- Locks a battery plug into its holder on a quadcopter, so that pulling the battery off with 45 N doesn't draw the plug out. The holder itself takes half of that pull.
- Datum: the plug's front broad face, on its midline at base level, mm.
- That face has a recess 13 wide, 6 high and 0.8 deep, starting 2.5 up.
- Two 5 mm posts stand 16 to either side; their near surfaces are 2.8 in front of the face.
- A fixed plate covers the space at 17.5 up.
- The holder's slot is 34.4 wide. Its shoulders slope in at 45 degrees to 26 wide at the top, and nothing should stand above them.
- It drops in from above, 1 mm forward of its place, before the posts are there.
- 500 a year.

The pull has to end in something solid, and the cover plate is directly above. So the keeper is a slip that fills the height of 17.5 mm and the 2.8 mm between plug and posts. The posts stop it from backing off the plug, and the plate stops it from rising.

A square-edged key, 12.8 x 5.8 mm and 0.7 mm proud, enters the recess with 0.1 mm to spare all round. Half the pull on its underside gives 22.5 / (12.8 x 0.7) = 2.5 MPa, which PETG carries easily. A sloped key would turn part of the pull into a push against the posts.

The slip is 34 mm wide, so it reaches 1 mm past each post's centre and bears on both. Its upper corners follow the holder's shoulders.

It is printed solid and flat, key upward, so the layers run from post to post. A 0.5 mm chamfer on the lower edge guides it into the slot.

The model, in build123d:

```python
"""Plug keeper. Lying on the face that the posts bear on, y up from the plug's base. It fills the holder's shoulders up to the top plate."""

from build123d import *

TOP_T = 3
CORNER_R = 1.5
POST_D = 5
POST_L = 42
REAR_POST = (-126, 16)
TAIL_DROP = 11  # the holder's heel, below the deck
Z_DECK = TAIL_DROP
Z_TOP = Z_DECK + POST_L
PLUG_X = -136.5
PLUG_T = 10.4
PLUG_H = 21.5
PLUG_PROUD = 1  # over the top plate
GRIP_W, GRIP_H, GRIP_DEPTH = 13, 6, 0.8  # the finger recess in each broad face
GRIP_FROM = 2.5
Z_PLUG = Z_TOP + TOP_T + PLUG_PROUD - PLUG_H
PLUG_BASE = (PLUG_X - REAR_POST[0], Z_PLUG - Z_DECK)  # from the deck between the rear posts
SHOULDER_HALF_W = 13
LEAD_IN = 0.5  # at the post bores, the plug pocket and the keeper
KEY_PLAY = 0.1
KEEPER_BACK_X = PLUG_BASE[0] + PLUG_T / 2
KEEPER_T = -POST_D / 2 - KEEPER_BACK_X
KEEPER_HALF_W = REAR_POST[1] + 1
ON_BASE = (Align.CENTER, Align.CENTER, Align.MIN)


def aft(corners):
    """The same corners, mirrored to the rear."""
    return [(-x, y, *r) for x, y, *r in reversed(corners)]


def rounded(corners, radius=CORNER_R):
    """A face through the corners, each rounded by its own radius or else by the given one."""
    with BuildSketch(mode=Mode.PRIVATE) as sketch:
        points = [corner[:2] for corner in corners]
        clockwise = sum(a[0] * b[1] - a[1] * b[0] for a, b in zip(points, points[1:] + points[:1])) < 0
        Polygon(*(points[::-1] if clockwise else points), align=None)
        for x, y, *own in corners:
            r = own[0] if own else radius
            if r:
                fillet(sketch.vertices().sort_by_distance((x, y, 0))[0], r)
    return sketch.sketch


KEY = (GRIP_DEPTH - KEY_PLAY, GRIP_W - 2 * KEY_PLAY, GRIP_H - 2 * KEY_PLAY)  # deep, wide, high

height = POST_L - PLUG_BASE[1]
side = [(KEEPER_HALF_W, 0), (KEEPER_HALF_W, height - KEEPER_HALF_W + SHOULDER_HALF_W), (SHOULDER_HALF_W, height)]
key_depth, *key_face = KEY
with BuildPart() as keeper:
    extrude(rounded(side + aft(side), 0), KEEPER_T)
    chamfer(keeper.edges().group_by(Axis.Y)[0].sort_by(Axis.Z)[0], LEAD_IN)
    with Locations((0, GRIP_FROM + GRIP_H / 2, KEEPER_T)):
        Box(*key_face, key_depth, align=ON_BASE)

result = keeper.part
```
